- Closes the foot of one panelled bay in the base of a wooden show cabinet, and holds the panel's lower edge.
- Datum: the frame's foot and its inner face.
- Two uprights, 19 thick, stand 202 apart. Each has a rebate along its inner edge, 10 wide and 6 deep from the inner face, which runs the full length.
- The panel is 6 thick, flush with the inner face, and 221 wide. Its lower edge lies 52.5 above the foot and must be hidden from outside by 9 or more.
- The cabinet's floor inside has its top at 62; this piece may not stand above that.
- It carries the panel's 0.6 kg and knocks from shoes. Heated hall.
- Six a year.

The uprights already have a through rebate, so I use that for the joint and cut no mortises. The rail is oak, sawn from 19 mm planed board and routed from both faces.

Its front, 13 thick, fits between the uprights at 202. A lap 6 thick runs on behind by 9.8 at each end, which leaves 0.2 for glue in the 10 mm rebate. Each lap gives 52 x 9.8 = 510 mm² of long-grain glue face, plenty for a panel of 0.6 kg.

The rail is 62 high, level with the floor inside. Along its top the back is cut away 10 high and 6 deep. The panel drops in there with 0.5 to spare under its edge, and 9.5 of it is covered from outside.

The part in OpenSCAD (millimetres):

```openscad
// Bottom rail.

$fn = 96;

BOARD = 19;  // planed oak
PANEL_T = 6;
FIT = 0.2;  // room for glue
REBATE = 10;
BASE_W = 750;
LEG = 64;
SPAN = BASE_W - 2 * LEG;  // between two legs
BOTTOM_RAIL_H = 62;
STILE_W = 64;
CENTRE_STILE_W = 90;
DOORWAY = SPAN - 2 * STILE_W;
BAY = (DOORWAY - CENTRE_STILE_W) / 2;

module on_edge(length, height, thickness) {
    translate([-length / 2, 0, 0])
        cube([length, height, thickness]);
}

module rail() {
    union() {
        translate([0, 0, PANEL_T])
            on_edge(BAY, BOTTOM_RAIL_H, BOARD - PANEL_T);
        on_edge(BAY + 2 * (REBATE - FIT), BOTTOM_RAIL_H - REBATE, PANEL_T);
    }
}

rail();
```
